One side of a prosthetic thumb's housing, for x above 0. Datum is the flexing axis: z is negative toward the tip, y positive toward the nail side.

- Drive block: x to 7, y = -7 to 2.9, z = -10 to -45. Its front has M2 threads at x = 5, z = -17.5 and -33, for M2 x 6 screws.
- Motor: 12 mm diameter at y = 9, down to z = -45.
- Motor plate: x to 7, y = -6.9 to 14 with 5.5 mm corner radii at the back, z = -45 to -46.5; the screw heads under it reach -47.8.
- Gears: 12.5 mm at y = -2 and 11.5 mm at y = 9, z = -48.1 to -50.6; 6 mm clips under them reach -51.3, and the shafts end at -52.1.
- Moving links: x to 2.8, above z = -35; y to -11.8 at z = -10 and to -10.8 at their lower end.
- Tip: tang 5 x 8 x 7.5 mm, tilted 16 degrees toward the palm at y = -0.5, z = -63, with an M2 x 12 cross screw 4 mm from the tip's base. That base is 17.2 x 20 mm.
- Bellows cuff: inner bead 0.6 x 1.8 mm, z = -11.6 to -13.4.
- 40 N on the pad at z = -76. Sweat. 300 a year.

The inside must follow block, motor, gears and links closely, and the outside must look like a thumb. Powder-printed PA12 gives both without a mould, and smoothing and lacquer seal it.

The cavity clears the block by 0.2 mm a side and the motor's back by 0.3 mm. The screw's gear gets a round pocket of its own, with two small wells for the shaft ends. Outside, the half reaches 10.5 mm from the parting plane, and 1.6 to 1.9 mm of wall stays behind the motor, but 1.3 mm under the cuff's groove. In front of the links the wall is 1.3 mm or more, but only 0.85 mm under the groove, at the edges of the links' way.

The 40 N acts 31 mm past the block's end, 1.24 N m. Two M2 screws bring this half's share into the block, their heads sunk on a 1.5 mm floor. The 4.4 mm bores over these heads cut 0.3 mm into the links' way: each leaves a slit 2.2 mm wide, through which sweat would reach the drive. The heads clear the links by 0.2 mm, which leaves no room for a wall between them. So each bore is closed on the outside with an 8 mm dot of self-adhesive polyurethane film, which has at least 1.5 mm of clean lacquer to hold on all round. The dots are stuck on once the screws are tight, before the cuff goes over the upper one's edge; whoever undoes a screw peels its dot off and sticks on a new one. The other half has the same bores, and its designer is asked for the same two dots. At the tip, half a slot holds the tang, and the cross screw's head sits in a 4.4 mm counterbore.

The part in CadQuery (millimetres):

```python
"""Thumb outer half."""

import math
import cadquery as cq

BLOCK_W = 14
BLOCK_FRONT = -7
BLOCK_TOP = -10
BLOCK_END = {"finger": -54, "thumb": -45}  # only the thumb's is used here
SCREW_Y = -2
LINK_WAY = 6.2
BLOCK_SCREW_X, BLOCK_SCREW_Z = 5, (-17.5, -33)
PLATE_T = 1.5
MODULE = 0.5
PINION_TEETH = 21
GEAR_TEETH = 23
GEAR_W = 2.5
GEAR_TOP = -PLATE_T - 1.6
SHAFT_END = GEAR_TOP - GEAR_W - 1.5
CLIP_GROOVE_W = 0.7
CLIP_D = 6
CLIP_Z = GEAR_TOP - GEAR_W - CLIP_GROOVE_W
MOTOR_Y = SCREW_Y + MODULE * (PINION_TEETH + GEAR_TEETH) / 2
THUMB_TIP, THUMB_BEND, THUMB_WAY_END = (-0.5, -63), 16, -35.6
THUMB_TANG, THUMB_SCREW_Z = (5, 8, 7.5), -4
THUMB_ROWS = [(THUMB_TIP[1], 8.6, -10.1, 9.1, 2.3), (-57, 9.1, -10.4, 13.6, 2.5), (-50, 9.7, -10.9, 16.8, 3.1), (-41, 9.9, -11.9, 17, 3),
              (-30, 10.2, -13, 17, 3), (-18, 10.5, -13.6, 17.2, 3), (-10, 10.5, -13.6, 17.2, 3)]
BEAD = 0.6
BEAD_AT = 1.6
BEAD_W = 1.8
HEAD_BORE = 4.4

TIP_ON_THUMB = cq.Plane(
    origin=(0, *THUMB_TIP),
    xDir=(-1, 0, 0),
    normal=(0, -math.sin(math.radians(THUMB_BEND)), -math.cos(math.radians(THUMB_BEND))),
)


def section(z, x0, x1, y0, y1, n, count=24, warp=None):
    """A closed outline across z; n is 2 for an ellipse and 6 for a nearly square one."""
    points = []
    for k in range(count):
        turn = 2 * math.pi * (k + count // 4 - 0.5) / count
        c, s = math.cos(turn), math.sin(turn)
        r = (abs(c) ** n + abs(s) ** n) ** (-1 / n)
        x, y = (x0 + x1 + (x1 - x0) * r * c) / 2, (y0 + y1 + (y1 - y0) * r * s) / 2
        points.append(cq.Vector(x, y, z + (warp(x, y, z) if warp else 0)))
    return cq.Wire.assembleEdges([cq.Edge.makeSpline(points, periodic=True, parameters=list(range(count + 1)))])


def even(rows, count):
    """Rows at even steps, on curves that pass through the given ones and never overshoot them."""
    steps = [math.hypot(b[0] - a[0], max(abs(v - u) for u, v in zip(a[1:5], b[1:5]))) for a, b in zip(rows, rows[1:])]
    rates = [[(v - u) / h for u, v in zip(a, b)] for a, b, h in zip(rows, rows[1:], steps)]
    slopes = [rates[0], *([2 * p * q / (p + q) if p * q > 0 else 0 for p, q in zip(a, b)] for a, b in zip(rates, rates[1:])), rates[-1]]
    out = []
    for i in range(count):
        s, k = i * sum(steps) / (count - 1), 0
        while k < len(steps) - 1 and s > steps[k]:
            s, k = s - steps[k], k + 1
        t, h = s / steps[k], steps[k]
        out.append([(1 + 2 * t) * (1 - t) ** 2 * a + t * (1 - t) ** 2 * h * p + t * t * (3 - 2 * t) * b + t * t * (t - 1) * h * q
                    for a, b, p, q in zip(rows[k], rows[k + 1], slopes[k], slopes[k + 1])])
    return out


def body(rows, steps=20, count=24, warp=None):
    return cq.Solid.makeLoft([section(*row, count, warp) for row in even(rows, steps)])


def centred(rows):
    return [(z, -half, half, y0, y1, n) for z, half, y0, y1, n in rows]


def inset(rows, wall):
    return [(z, x0 + wall, x1 - wall, y0 + wall, y1 - wall, n) for z, x0, x1, y0, y1, n in rows]


def ease(value, start, end):
    t = min(max((value - start) / (end - start), 0), 1)
    return t * t * (3 - 2 * t)


def thumb_body():
    slope = math.tan(math.radians(THUMB_BEND))
    return body(centred(THUMB_ROWS), 16, 24, lambda x, y, z: -slope * (y - THUMB_TIP[0]) * ease(z, -44, THUMB_TIP[1]))


floor = BLOCK_END["thumb"] + CLIP_Z

# groove for the bead of the bellows' cuff
groove_z = BLOCK_TOP - BEAD_AT
groove = cq.Solid.extrudeLinear(
    cq.Wire.makeCircle(30, cq.Vector(0, 0, groove_z), cq.Vector(0, 0, 1)),
    [section(groove_z, *inset(centred(THUMB_ROWS), BEAD)[-1][1:])],
    cq.Vector(0, 0, -BEAD_W),
)

# block, motor and plate
block_r = BLOCK_W / 2 + 0.2
motor_x = math.sqrt(block_r**2 - 0.9**2)  # where the motor's round meets the end of the block
block = (
    cq.Workplane("XY", origin=(0, 0, BLOCK_TOP + 1))
    .moveTo(-block_r, BLOCK_FRONT)
    .lineTo(block_r, BLOCK_FRONT)
    .lineTo(block_r, MOTOR_Y)
    .lineTo(motor_x, MOTOR_Y)
    .threePointArc((0, MOTOR_Y - 0.9 + block_r), (-motor_x, MOTOR_Y))
    .lineTo(-block_r, MOTOR_Y)
    .close()
    .extrude(floor - BLOCK_TOP - 1)
)

gear = (
    cq.Workplane("XY", origin=(0, SCREW_Y, floor))
    .circle(BLOCK_W / 2 + 0.15)
    .extrude(GEAR_TOP - CLIP_Z + 0.6)
)

# shaft ends and their clips
shaft_ends = (
    cq.Workplane("XY", origin=(0, 0, floor))
    .pushPoints([(0, SCREW_Y), (0, MOTOR_Y)])
    .circle(CLIP_D / 2 + 0.5)
    .extrude(-(CLIP_Z - SHAFT_END + 0.6))
)

# way of the drive links
link_way = (
    cq.Workplane("YZ")
    .polyline([(-12.1, BLOCK_TOP + 1), (-11.05, THUMB_WAY_END), (0, THUMB_WAY_END), (0, BLOCK_TOP + 1)])
    .close()
    .extrude(LINK_WAY / 2, both=True)
)

tang = (
    cq.Workplane(TIP_ON_THUMB)
    .workplane(offset=1)
    .rect(THUMB_TANG[0] + 0.1, THUMB_TANG[1] + 0.1)
    .extrude(-(THUMB_TANG[2] + 1.2))
)

half = (
    cq.Workplane(obj=thumb_body())
    .cut(groove)
    .cut(block)
    .cut(gear)
    .cut(shaft_ends)
    .cut(link_way)
    .cut(tang)
    .intersect(cq.Workplane("XY").box(40, 80, 160, centered=(False, True, True)))
)

# head bores cut into the links' way; film dots close them outside
block_screws = cq.Workplane("XZ", origin=(0, BLOCK_FRONT - 1.5, 0)).pushPoints([(BLOCK_SCREW_X, z) for z in BLOCK_SCREW_Z])
half = half.cut(block_screws.circle(HEAD_BORE / 2).extrude(8))
half = half.cut(block_screws.circle(1.1).extrude(-3))

# cross screw
cross_screw = cq.Workplane("YZ", origin=TIP_ON_THUMB.toWorldCoords((0, 0, THUMB_SCREW_Z)))
half = half.cut(cross_screw.circle(1.1).extrude(12))
half = half.cut(cross_screw.workplane(offset=5.5).circle(HEAD_BORE / 2).extrude(8))

result = half
```
